To suit different board widths, a board loader shifts its air pusher sideways by 140 mm, and this part is the carriage. Everything is measured from the adjusting screw. The screw's ball nut has a 22 mm body, and two guide rods, parallel to it and 214 mm either side in the same plane, run in ball bushings with 21 mm bodies, 30 long over their flanges. All three have flanges with two M4 holes 32 apart. Collars on both rods, 22 mm across, stop the carriage at each end of its travel: at one end they meet the bushings' flanges, at the other the carriage's plain face. The cylinder lies across the rods, 30 mm above them. Its shoulders are 647 apart, the front one 345 from the screw, and it hangs in an upright plate at each end, held by two M5 screws 16 apart. It pushes with up to 50 N. One per machine, 200 machines a year.

The carriage must run freely on two rods and a screw, so the three bores have to be parallel. I saw 30 mm square 6061 bar and bore all three seats in one set-up, from the flange side. The 30 mm leaves 4 mm of wall above and below the nut.

Only the nut's seat goes right through. Bushing seats bored through would leave the stop collars too little to meet on the plain face: 22 mm over a 21 mm bore is a rim 0.5 mm wide, which a collar's chamfer can use up, so that it digs into the bore's mouth. So these two seats end 25 mm deep, with a 14 mm hole through the last 5. The bushings reach only 24 mm in behind their 6 mm flanges, and the collars bear on a ring 4 mm wide.

The bar is 649 mm long, from 345 in front of the screw to 304 behind it. That is 2 mm more than the cylinder's shoulders. The front shoulder is pulled tight against its plate, and the gap at the rear takes up the tolerance instead of straining the barrel.

The push acts 30 mm above the rods, which makes 50 × 0.03 = 1.5 N m. Over 428 mm that is only 3.5 N up or down on each rod, beside 25 N of the push itself. Flange threads are M4, 10 deep, and the end threads M5, 13 deep. It is anodised.

CAD program (CadQuery, mm):

```python
"""Pusher slide."""

import cadquery as cq

BOTH = FRONT, REAR = -1, 1
LEAD_IN = 0.5
PITCH = {3: 0.5, 4: 0.7, 5: 0.8, 6: 1, 8: 1.25, 10: 1.5, 16: 2}
CORE = {3: 2.5, 4: 3.3, 5: 4.2, 6: 5, 8: 6.8, 10: 8.5, 16: 14}
ROD_SPAN = 214
SLIDE_X = (-304, 345)
SLIDE = 30
WIDTH_NUT_BOLTS = 32
MOUNT_SCREWS = 16


def pair(pitch, centre=0):
    return [(centre + s * pitch / 2, 0) for s in BOTH]


def blind_taps(body, plane, d, points, depth):
    """Blind threads: the tap drill goes three pitches deeper."""
    return (
        body.copyWorkplane(cq.Workplane(plane))
        .pushPoints(points)
        .cboreHole(CORE[d], d, depth, depth + 3 * PITCH[d])
    )


back = cq.Plane(origin=(0, SLIDE / 2, 0), xDir=(1, 0, 0), normal=(0, 1, 0))

result = (
    cq.Workplane("XY")
    .box(SLIDE_X[1] - SLIDE_X[0], SLIDE, SLIDE)
    .translate((sum(SLIDE_X) / 2, 0, 0))
)

# seats of LMH12UU bushings
# the rods pass; the stop collars bear on the face round these holes
result = (
    result.copyWorkplane(cq.Workplane(back))
    .pushPoints(pair(2 * ROD_SPAN))
    .cboreHole(14, 21, 25)
)

# seat of the SFU1204 nut
result = (
    result.copyWorkplane(cq.Workplane(back))
    .pushPoints([(0, 0)])
    .hole(22)
)

# H7 bores with a lead-in
result = result.faces(">Y").edges("%CIRCLE").chamfer(LEAD_IN)

result = blind_taps(
    result, back, 4, [c for x in (-ROD_SPAN, 0, ROD_SPAN) for c in pair(WIDTH_NUT_BOLTS, x)], 10
)
for x, side in zip(SLIDE_X, BOTH):
    end = cq.Plane(origin=(x, 0, 0), xDir=(0, 1, 0), normal=(side, 0, 0))
    result = blind_taps(result, end, 5, pair(MOUNT_SCREWS), 13)
```
